- The hinge pin of a folding sensor leg under a deep-sea vehicle. It turns with the leg, 90° at 10° a second.
- Datum: the leg's centre plane, outboard positive.
- Two acetal bushes with 60.15 mm bores, from −60 to −42.5 mm and from 74.5 to 92 mm.
- The leg's aluminium head has a 60 mm bore, from −42 to 42 mm. An M10 set screw in the head presses on the pin at the datum, opposite the cable's passage. The head carries a zinc anode.
- A gear on the head drives the leg, so the pin carries no drive torque. The gear pushes sideways with up to 11.8 kN at 59 mm, which the head passes to the pin at the edge of its bore.
- An encoder with a 45 mm bore stands fixed from 92 to 106 mm. Its magnet ring, 36 mm bore, is glued to the pin from 93 to 105 mm and must follow the leg.
- A 6 mm cable enters at the outboard end, twists as the leg folds, and leaves into the leg at the datum by a 16 mm passage.
- Sea water to 61 MPa; ten a year.

Sea water stands in the narrow gaps of the bushes, where stainless steel tends to corrode. Titanium grade 2 does not, and a pin 167 mm long needs little of it. Where it touches the aluminium head, it is the head that would corrode; the head's zinc anode guards it.

Strength is no issue. With bush centres 134 mm apart, the gear's push puts 11.8 × 110 / 134 = 9.7 kN on the outer bush, 41 mm from the head's edge, and bends the pin with 398 N·m. At 60 mm outside and 20 mm bore that is 19 MPa. The diameter serves the bushes instead: the outer one sees its 9.7 kN over 60 × 15.5 mm, since the journal's end chamfer starts at 90 mm. That is about 10 MPa.

The low stress leaves room for the cable. A 20 mm bore runs right through, so the cable can twist without rubbing hard, and a 16 mm hole through one wall lets it out at the datum.

The outboard end steps down to a 36 mm stub for the magnet ring. There is no key or flat: the pin only has to follow the head, and clamping does that. Bore, journal and stub are turned in one chucking, so the ring runs true.

The model, in build123d:

```python
"""Pivot shaft. Hollow for the leg's cable; its stub carries the encoder's magnet ring."""

from typing import NamedTuple
from build123d import *

BOND_FIT = 0.025
PIVOT_OUT = 66
PIVOT_D = 60
PIVOT_BORE = 20
PIVOT_ENCODER = (45, 100, 0, 14)
PIVOT_MAGNET = (36, 44, 1, 13)
WELL_SIDES = (6, 158)
PITCH = {4: 0.7, 5: 0.8, 6: 1, 8: 1.25, 10: 1.5, 12: 1.75, 16: 2, 20: 2.5}
BASE = (Align.CENTER, Align.CENTER, Align.MIN)


def facing(point, way, x_way=None):
    """A place at point whose z axis points that way."""
    return Plane(origin=point, x_dir=x_way, z_dir=way).location


class Holes(NamedTuple):
    """Like holes, each along -z of its place. A tapped one has its thread's diameter and depth."""
    places: list
    d: float
    depth: float
    tap: bool = False
    sink: float = 0
    bore: tuple = ()
    ream: bool = False
    above: float = 1
    fine: float = 0
    point: bool = False                        # the drill's point shows

    @property
    def core(self):
        """Diameter and depth of the tap drill."""
        step = 0.05 if self.d < 13 else 0.25
        pitch = self.fine or PITCH[self.d]
        return round((self.d - pitch) / step) * step, self.depth + 3 * pitch


def countersink(d, sink, depth):
    """90 degrees; with spline faces, which cut a doubly curved skin more surely than a cone does."""
    profile = [(0, 1), (sink / 2 + 1, 1), (d / 2, (d - sink) / 2), (d / 2, -depth), (0, -depth)]
    return turned(Turning(profile, edge=0)).solid().transform_geometry(Matrix())


def drill(*groups):
    for holes in groups:
        if not holes.places:
            continue
        with Locations(*holes.places):
            if holes.sink:
                add(countersink(holes.d, holes.sink, holes.depth), mode=Mode.SUBTRACT)
            elif holes.point:
                add(turned(Turning([(0, 1), *steps(1, (holes.d, -holes.depth)), (0, -holes.depth - 0.3 * holes.d)], edge=0)), mode=Mode.SUBTRACT)
            elif holes.bore:
                CounterBoreHole(holes.d / 2, holes.bore[0] / 2, holes.bore[1], holes.depth)
            else:
                for d, depth in [(holes.d, holes.depth)] + ([holes.core] if holes.tap else []):
                    with Locations((0, 0, -depth)):
                        Cylinder(d / 2, depth + holes.above, align=BASE, mode=Mode.SUBTRACT)


class Turning(NamedTuple):
    """Half a section, clockwise: points (r, z), or (r, z, radius) after an arc.

    Grooves are (r at the bottom, from z, to z). A nut thread stands at its core in the profile.
    """
    profile: list
    grooves: tuple = ()
    threads: tuple = ()
    edge: float = 0.5


def half_section(turning):
    """With a lead-in chamfer on every square outside edge."""
    points = turning.profile
    with BuildSketch() as section:
        with BuildLine():
            for a, b in zip(points, points[1:] + points[:1]):
                RadiusArc(a[:2], b[:2], b[2]) if len(b) > 2 else Line(a[:2], b[:2])
        make_face()
        for a, b, c in zip(points[-1:] + points, points, points[1:] + points[:1]):
            before, after = Vector(b[:2]) - Vector(a[:2]), Vector(c[:2]) - Vector(b[:2])
            square = len(b) == len(c) == 2 and abs(before.dot(after)) < 1e-6 and before.cross(after).Z < 0
            starts = [t for t in turning.threads if t.start == b[1] and abs(t.d / 2 - b[0]) < t.pitch]
            size = (0.7 if starts[0].male else 0.5) * starts[0].pitch if starts else turning.edge
            if b[0] and square and 0 < size < min(before.length, after.length) - 0.5:
                chamfer(section.vertices().sort_by_distance((*b[:2], 0))[0], size)
    return section.sketch


def turned(turning):
    section = half_section(turning)
    hollows = [(t.d / 2, t.start, t.end) for t in turning.threads if not t.male]
    with BuildPart() as part:
        with BuildSketch(Plane.XZ):
            add(section)
            for r, z0, z1 in turning.grooves:
                with Locations((r + 50, (z0 + z1) / 2)):
                    Rectangle(100, abs(z1 - z0), mode=Mode.SUBTRACT)
            for r, z0, z1 in hollows:
                with Locations((0, (z0 + z1) / 2)):
                    Rectangle(2 * r, abs(z1 - z0), mode=Mode.SUBTRACT)
        revolve(axis=Axis.Z)
    return part.part


def steps(z, *rounds):
    """Profile points from z on: each round is (diameter, the z that it runs to)."""
    points = []
    for d, end in rounds:
        points += [(d / 2, z), (d / 2, end)]
        z = end
    return points


PIVOT_WALL = WELL_SIDES[1] - PIVOT_OUT         # the outer face of the outboard bush
PIVOT_END = PIVOT_WALL + PIVOT_ENCODER[3] + 1
PIVOT_SHAFT = Turning(steps(PIVOT_END, (PIVOT_MAGNET[0] - 2 * BOND_FIT, PIVOT_WALL - 1), (PIVOT_D - 0.04, WELL_SIDES[0] - PIVOT_OUT), (PIVOT_BORE, PIVOT_END)), edge=1)
PIVOT_SHAFT_HOLES = [Holes([facing((0, 0, 0), (0, 1, 0)) * Pos(0, 0, PIVOT_D / 2)], 16, (PIVOT_D - PIVOT_BORE) / 2 + 5)]
blank = turned(PIVOT_SHAFT)
holes = PIVOT_SHAFT_HOLES

with BuildPart() as part:
    add(blank)
    drill(*holes)

result = part.part
```
